- The outer frame of a small induction motor; it holds the stator and leads its heat away.
- Datum: front end, z = 0. End shields with 83 rims stand 87 apart; their 78.96 spigots reach 3 in.
- Stator 79.1 across, z 19.7 to 59.7, inserted from the front; it must stay put when hot and take 0.84 Nm.
- The rear shield has four round lugs at 90°, 9 across and centred 36.5 from the axis, cut off at 39.5 and reaching 5.5 in.
- A plug sits on top, centred at z 71.7: four M3 screws on an 18 square, their tips 35.5 above the axis, their spacer sleeves (4.5 across) ending at 39.5.
- Leads pass inward from the plug's four solder tails, which end above the tube, 9 to 10 from the plug's centre, along and across the tube.
- Splashed water; 5,000 a year.

An extrusion in 6063 gives the screw lands and lug grooves for nothing, and aluminium carries heat well. At 83 mm outside it is flush with the shields.

The raw bore is 78. Both ends are turned to 79, and the front cut stops at z 59.7 as a shoulder for the stator. The 0.1 mm press stretches the wall by 0.1 / 79, about 87 MPa, or some 110 where the grooves thin it to 1.6 mm. Aluminium grows more than steel, so heat loosens this fit. Four staked lugs therefore hold the stator on its shoulder.

Under the plug the two lands give each M3 screw 4 mm of thread. The plain wall would give about 1.5. Spot faces seat the sleeves.

The 19 mm square lead hole is turned 45°. Its corners then lie under the solder tails and its flats beside the screws; unturned, it would cut into the screw holes.

The part in CadQuery (millimetres):

```python
"""Motor tube."""

import cadquery as cq

HOUSING_L = 54.8
REGISTER_L = 4.5
MOTOR_D = 83
TUBE_L = 87
FRONT_RIM = 2.5
TUBE_BORE = 79
SPIGOT_L = 3
RAW_BORE, LAND_W, LAND_Y, GROOVE_W, GROOVE_R, SPOT_D = 78, 6, 35.5, 8, 39.7, 5  # the extrusion's inside
STACK_AT = 77
STACK_L = 40
PLUG_AT = 129
PLUG_H = 10
SADDLE_T = 1.5
PLUG_SCREWS = 18
PLUG_SEAT = 7.5
SLEEVE_L = 6
LEAD_HOLE = 19
LEAD_CORNER = 4.8
AXIS_Z = MOTOR_D / 2
FRONT_AT = HOUSING_L - REGISTER_L
TUBE_AT = FRONT_AT + REGISTER_L + FRONT_RIM
DECK_Z = MOTOR_D + SADDLE_T + PLUG_H
SPOT_Z = DECK_Z - PLUG_SEAT - SLEEVE_L
LAND_FROM, LAND_TO = STACK_AT + STACK_L - TUBE_AT, TUBE_L - SPIGOT_L - 0.3  # along the tube


def tube_section():
    """Two lands take the plug's screws, and four grooves clear the rear shield's lugs."""
    return (
        cq.Sketch()
        .circle(MOTOR_D / 2)
        .circle(RAW_BORE / 2, mode="s")
        .push([(-PLUG_SCREWS / 2, LAND_Y + 2), (PLUG_SCREWS / 2, LAND_Y + 2)])
        .rect(LAND_W, 4)
        .reset()
        .rect(2 * GROOVE_R, GROOVE_W, mode="s")
        .rect(GROOVE_W, 2 * GROOVE_R, mode="s")
        .clean()
    )


staked = True

bore, top = TUBE_BORE / 2, cq.Workplane("ZX", origin=(0, 0, PLUG_AT - TUBE_AT))
tube = cq.Workplane("XY").placeSketch(tube_section()).extrude(TUBE_L)
for end, floor, way in ((0, LAND_FROM, 1), (TUBE_L, LAND_TO, -1)):
    tube = tube.cut(
        cq.Workplane("XZ")
        .polyline([(0, end), (bore + 0.5, end), (bore, end + way * 0.5), (bore, floor), (0, floor)])
        .close()
        .revolve(360, (0, 0, 0), (0, 1, 0))
    )

# under the plug
lead_hole = cq.Sketch().rect(LEAD_HOLE, LEAD_HOLE, angle=45).vertices().fillet(LEAD_CORNER)
tube = tube.cut(top.placeSketch(lead_hole).extrude(AXIS_Z + 1))
tube = tube.cut(
    top.rect(PLUG_SCREWS, PLUG_SCREWS, forConstruction=True)
    .vertices()
    .circle(1.5)  # M3
    .extrude(AXIS_Z + 1)
)
tube = tube.cut(
    top.workplane(offset=SPOT_Z - AXIS_Z)
    .rect(PLUG_SCREWS, PLUG_SCREWS, forConstruction=True)
    .vertices()
    .circle(SPOT_D / 2)
    .extrude(3)
)

if staked:  # four lugs keep the stator on its shoulder when heat loosens the fit
    lugs = cq.Workplane("XY", origin=(0, 0, STACK_AT - TUBE_AT - 0.5)).polarArray(bore, 45, 360, 4).box(1, 4, 1)
    tube = tube.union(lugs).cut(lugs.translate((0, 0, -1)))

result = tube
```
